- Job: one of two cross members that carry a 40 kg welding source inside a cart's cabinet.
- Datum: the middle of the member, at the source's underside, 535 mm above the floor.
- Above: the source has two M6 threads over each member, 13 mm deep, at ±120 mm. Their screws can be reached only from below.
- Below: two upright 30 × 30 mm steel tubes, centred at ±175 mm, end 30 mm under the datum and are welded on.
- At one side: two 30 × 30 mm steel tubes butt against it at ±120 mm, flush with its top. The source slides in along them.
- Cabinet walls stand at ±231 mm.
- Indoors, with jolts from rolling over workshop floors.
- 300 a year.

Legs and source leave exactly 30 mm of height, and the adjoining tubes are 30 mm square. The same 30 × 30 × 2 steel tube therefore fits flush and welds without packing. It is sawn to 380 mm, which just covers both legs.

The source's screws must come from below, but a screw through the whole tube would be long and would squeeze the walls together. Each place therefore has a 14 mm hole in the bottom wall and a 6.6 mm hole in the top wall. An M6 × 12 screw goes in through the large hole, and its head bears inside the top wall. That leaves 10 mm in the source's 13 mm thread.

Each of the four feet carries about 98 N, 55 mm from a leg's centre. The moment of 5.4 N m gives some 4 MPa at the drilled section, so there is ample margin for jolts.

The part in OpenSCAD (millimetres):

```openscad
// Rack rail. z runs along the tube from the centre of one end, and y points up; the brief's datum lies at (0, 15, 190).

$fn = 96;

BOX = 30;
BOX_WALL = 2;
RACK_X = 175;
WELDER_FEET = 240;
CLEARANCE = 6.6;  // M6
HEAD_HOLE = 14;
RACK_RAIL = 2 * RACK_X + BOX;
eps = 0.01;

module rounded_square(size, r) {
    offset(r = r) square(size - 2 * r, center = true);
}

// A hole drilled along +y from the bottom face.
module drilled(z, d, depth) {
    translate([0, -BOX / 2 - eps, z])
        rotate([-90, 0, 0])
            cylinder(d = d, h = depth + eps);
}

difference() {
    linear_extrude(height = RACK_RAIL)
        difference() {
            rounded_square(BOX, BOX_WALL + 1);
            rounded_square(BOX - 2 * BOX_WALL, 1);
        }

    for (side = [-1, 1]) {
        z = (RACK_RAIL + side * WELDER_FEET) / 2;
        drilled(z, CLEARANCE, BOX + 0.5);
        drilled(z, HEAD_HOLE, BOX_WALL + 0.5);  // the screws' heads bear inside the top wall
    }
}
```
